Two equal plates form the roller head of a crane-driven vacuum lifter. They stand either side of a spindle, 36 mm apart, and carry two chain rollers between them.

Take the axis of the spindle's M16 cross bolt as datum. The rollers' M16 pin ends are 66 mm to each side and 66 mm above it. Washers there are 30 mm across. The spindle is 50 mm thick, and its two flats for the plates end in shoulders 25 mm below the bolt's axis. The chains pull the rollers up and the spindle pulls the bolt down, with 14 kN on the pair.

At the bottom of its travel the head sinks into a well. A wiper then stands 27 mm below the bolt's axis. The well's half width is 58 mm at 36 mm below the axis, and widens evenly to 113 mm at 24 mm above it. Indoor use, some dirt. We need 400 a year.

Three holes in one plane and a free outline make this a flat plate, laser-cut in S355 at 12.7 mm and painted.

All three holes are 16.5 mm, a close clearance, so the rollers stay in line. Each plate takes 7 kN at the bolt: 7000/(16 x 12.7) = 34 MPa in bearing. Bending between the rollers is slight, because the plate is 120 mm high in the middle: 3500 x 66 Nmm gives about 10 MPa at the section through the bolt's hole.

The well decides the lower outline. The foot is an arc of 59 mm radius that ends 24 mm below the bolt, which leaves 1 mm above the spindle's shoulders, 3 mm above the wiper and 15.75 mm of metal under the hole. From there the sides run as tangents to 30 mm corners round the roller pins. The plate reaches 104 mm to each side, inside the well's mouth. The pins' washers sit fully on the plate.

The model, in FreeCAD:

```python
"""Head plate. Lies flat, with the spindle's bolt at the origin."""

import math
import FreeCAD as App
import Part
from FreeCAD import Vector

SIDES = (1, -1)
T127 = 12.7
BOLT_HOLE = 16.5
HEAD_BOLT_Z, HEAD_FOOT, HEAD_FOOT_R, HEAD_CORNER, ROLLER_X, ROLLER_Z = 720, 24, 59, (74, 30), 66, 786


def polar(r, angle):
    return r * math.cos(math.radians(angle)), r * math.sin(math.radians(angle))


rise, (corner, radius), foot = ROLLER_Z - HEAD_BOLT_Z, HEAD_CORNER, HEAD_FOOT_R - HEAD_FOOT
lean = math.degrees(math.atan2(rise - foot, corner) - math.asin((radius - HEAD_FOOT_R) / math.hypot(rise - foot, corner)))
(fx, fy), (cx, cy) = polar(HEAD_FOOT_R, lean - 90), polar(radius, lean - 90)

top_right, top_left = Vector(corner, rise + radius, 0), Vector(-corner, rise + radius, 0)
side_right, side_left = Vector(corner + cx, rise + cy, 0), Vector(-corner - cx, rise + cy, 0)
foot_right, foot_left = Vector(fx, foot + fy, 0), Vector(-fx, foot + fy, 0)
outline = Part.Wire([
    Part.LineSegment(top_right, top_left).toShape(),
    Part.Arc(top_left, Vector(-corner - radius, rise, 0), side_left).toShape(),
    Part.LineSegment(side_left, foot_left).toShape(),
    Part.Arc(foot_left, Vector(0, foot - HEAD_FOOT_R, 0), foot_right).toShape(),
    Part.LineSegment(foot_right, side_right).toShape(),
    Part.Arc(side_right, Vector(corner + radius, rise, 0), top_right).toShape(),
])
plate = Part.Face(outline).extrude(Vector(0, 0, T127))

for x, y in [(0, 0)] + [(s * ROLLER_X, rise) for s in SIDES]:
    plate = plate.cut(Part.makeCylinder(BOLT_HOLE / 2, T127 + 2, Vector(x, y, -1)))

result = plate
Part.show(result)
```
